The filter basket of a pool robot empties through its floor, which drops open by 220° when the owner frees a latch with one finger. Dirty water enters through this floor.

Datum: centre of the hull's intake slot, on top of its collar; y forward, z up, in mm.
- Collar: slot 150.5 × 25.5, outside 154.6 × 29.6. The floor rests on it and must seal there.
- Basket frame: 220 × 108 outside, lower edge at z 2.5.
- Hinge: pins of 4 at y 56.5, z 7.5, between frame bosses at x ±110.4 and pin heads at ±114.1.
- Catch on the frame's rear wall (y −54): 16 wide, 1.4 proud, flat top at z 19, ramp below.
- Inlet flap: a soft sheet 153 × 40, with four knobs for 4.2 holes in a 2.5 wall, 40 apart, 5 from its front edge.

Full load 40 N. Chlorinated water; 30,000 a year.

Latch and hinge share the 40 N, about 20 N each. PP suits a latch that flexes at every emptying.

The plate is 2.5 mm thick and lies flat on the collar. Over the slot stands a box with a passage of 151 × 26 mm, so the collar's edge never catches dirt. Its top, 17.5 mm up, has an opening of 148 × 23 mm that the flap overlaps on every side. A pocket beside the passage hides the flap's knobs.

The latch is an upright tab, about 1.65 mm thick at its foot, that flares out at the top for a finger. Its barb overlaps the catch by 1.3 mm. Even if its foot stayed rigid, snapping over would strain it by only 1.5 × 1.65 × 1.3 / 16.7² = 1.2%.

The mould reaches the barb's underside through a window in the plate. Two strips about 4.5 mm wide beside it carry the tab. The hinge ears are 3 mm thick, with 4.3 mm holes.

The model, in FreeCAD:

```python
"""Basket floor. Its origin lies 28.5 below the brief's datum, so the collar's top is at z = 28.5 here; x and y are the same."""

import math
import FreeCAD as App
import Part
from FreeCAD import Vector

WALL, SHUT_OFF = 2.5, 3
SLOT = (150, 25)
SLOT_TOP = 28.5
BASKET = (220, 108)
BASKET_Z = SLOT_TOP + WALL
FLOOR_HINGE = (56.5, 36)
INLET_TOP = 46
INLET_KNOBS = (-60, -20, 20, 60)


def lean(height, draft):
    return abs(height) * math.tan(math.radians(draft))


SIDE_VIEW = App.Placement(Vector(), App.Rotation(Vector(1, 1, 1), 120))  # sketches of (y, z), extruded along x


def outline(points, z=0):
    """A closed wire through corners (x, y), or (x, y, radius) where they are rounded."""
    at, corners, edges = [Vector(p[0], p[1], z) for p in points], [], []
    for k, p in enumerate(points):
        if len(p) > 2 and p[2] > 0:
            a = (at[k - 1] - at[k]).normalize()
            b = (at[(k + 1) % len(at)] - at[k]).normalize()
            half = a.getAngle(b) / 2
            reach = p[2] / math.tan(half)
            middle = (a + b).normalize() * (p[2] / math.sin(half) - p[2])
            corners.append((at[k] + a * reach, at[k] + middle, at[k] + b * reach))
        else:
            corners.append((at[k],))
    for corner, after in zip(corners, corners[1:] + corners[:1]):
        if len(corner) > 1:
            edges.append(Part.Arc(*corner).toShape())
        if (corner[-1] - after[0]).Length > 1e-6:
            edges.append(Part.LineSegment(corner[-1], after[0]).toShape())
    return Part.Wire(edges)


def frame(x0, x1, y0, y1, r=0):
    return [(x0, y0, r), (x1, y0, r), (x1, y1, r), (x0, y1, r)]


def pad(x0, x1, y0, y1, z0, z1, r=0, draft=0):
    """A rectangle with rounded corners extruded from z0 to z1, leaning in by the draft on its way."""
    base = outline(frame(x0, x1, y0, y1, r), z0)
    if not draft:
        return Part.Face(base).extrude(Vector(0, 0, z1 - z0))
    by = lean(z1 - z0, draft)
    top = frame(x0 + by, x1 - by, y0 + by, y1 - by, max(r - by, 0.2) if r else 0)
    return Part.makeLoft([base, outline(top, z1)], True, True)


def side_pad(points, x0, x1):
    """An outline of (y, z) extruded from x0 to x1."""
    solid = Part.Face(outline(points, x0)).extrude(Vector(0, 0, x1 - x0))
    return solid.transformed(SIDE_VIEW.toMatrix())


BASKET_WALL = 2.4
CATCH = 8
HOOK_Z = 47.5
FLOOR_PLATE = BASKET_Z - WALL
INLET = (SLOT[0] + 1, SLOT[1] + 1)
INLET_LEDGE = INLET[1] / 2 + 7.5


def inlet_hollows():
    """The passage over the hull's collar, and behind a wall the pocket for the flap's knobs."""
    x, y = INLET[0] / 2, INLET[1] / 2
    return [pad(-x, x, y0, y1, FLOOR_PLATE - 1, INLET_TOP - WALL, 3, 1) for y0, y1 in ((-y, y), (y + BASKET_WALL, y + 12))]


TAB_BACK = [(-BASKET[1] / 2 - out, z) for out, z in ((3.6, FLOOR_PLATE), (3.85, 54.4), (10.4, 65))]


def barb_window():
    """The way through the floor by which the mould reaches the barb."""
    d, top = BASKET[1] / 2, HOOK_Z + 0.2
    levels = ((CATCH + 1.4, 2, 1.3, FLOOR_PLATE), (CATCH + 0.3, 1.8, 0.2, top))
    return Part.makeLoft([outline(frame(-x, x, -d - back, front - d), z) for x, back, front, z in levels], True, True)


def tab_width():
    """The latch's tab narrows upward, since the mould shuts along its edges."""
    return pad(-CATCH - 6, CATCH + 6, -BASKET[1], 0, FLOOR_PLATE, 70, draft=SHUT_OFF)


w, d = BASKET[0] / 2, BASKET[1] / 2
low = FLOOR_PLATE - FLOOR_HINGE[1]
ear = [(-20.5, low, 0), (4.5, low, 0), (4.5, 4.5, 4), (-5, 4.5, 4), (-20.5, -4, 0)]

# a tab that flares for a finger, and its barb
latch = pad(-w, w, -d - 3, 1 - d, FLOOR_PLATE, BASKET_Z)
tab = side_pad([*TAB_BACK, (-d - 9, 66), (-d - 2, 55), (-d - 1.8, HOOK_Z + 0.2), (-d - 2, FLOOR_PLATE)], -w, w)
barb = side_pad([(-d - 2.4, HOOK_Z + 0.2), (-d - 0.1, HOOK_Z + 0.2), (-d - 0.1, HOOK_Z + 1.2), (-d - 2.4, HOOK_Z + 6)], -CATCH, CATCH)
latch = latch.fuse(tab).fuse(barb).removeSplitter()
latch = latch.common(tab_width())

floor = pad(-w, w, -d, d - 0.4, FLOOR_PLATE, BASKET_Z, 6)
floor = floor.fuse(pad(-INLET[0] / 2 - 2.2, INLET[0] / 2 + 2.2, -INLET[1] / 2 - 2.2, INLET[1] / 2 + 14.2, BASKET_Z, INLET_TOP, 5, 1))
for hollow in inlet_hollows():
    floor = floor.cut(hollow)
x, y = SLOT[0] / 2 - 1, SLOT[1] / 2 - 1
floor = floor.cut(pad(-x, x, -y, y, INLET_TOP - 3, INLET_TOP, 3))
for x in INLET_KNOBS:
    floor = floor.cut(Part.makeCylinder(4.2 / 2, 3, Vector(x, INLET_LEDGE, INLET_TOP - 3)))

# the hinge's ears, one on each side
hinge = side_pad(ear, w + 0.8, w + 3.8)
hinge = hinge.cut(Part.makeCylinder(4.3 / 2, 3, Vector(w + 0.8, 0, 0), Vector(1, 0, 0)))
hinge = hinge.translated(Vector(0, *FLOOR_HINGE))
hinge = hinge.fuse(pad(w - 8, w + 2, d - 18, d - 6, FLOOR_PLATE, BASKET_Z))
floor = floor.fuse(hinge).fuse(hinge.mirror(Vector(0, 0, 0), Vector(1, 0, 0)))

floor = floor.fuse(latch).removeSplitter()
floor = floor.cut(barb_window())

result = floor.removeSplitter()
Part.show(result)
```
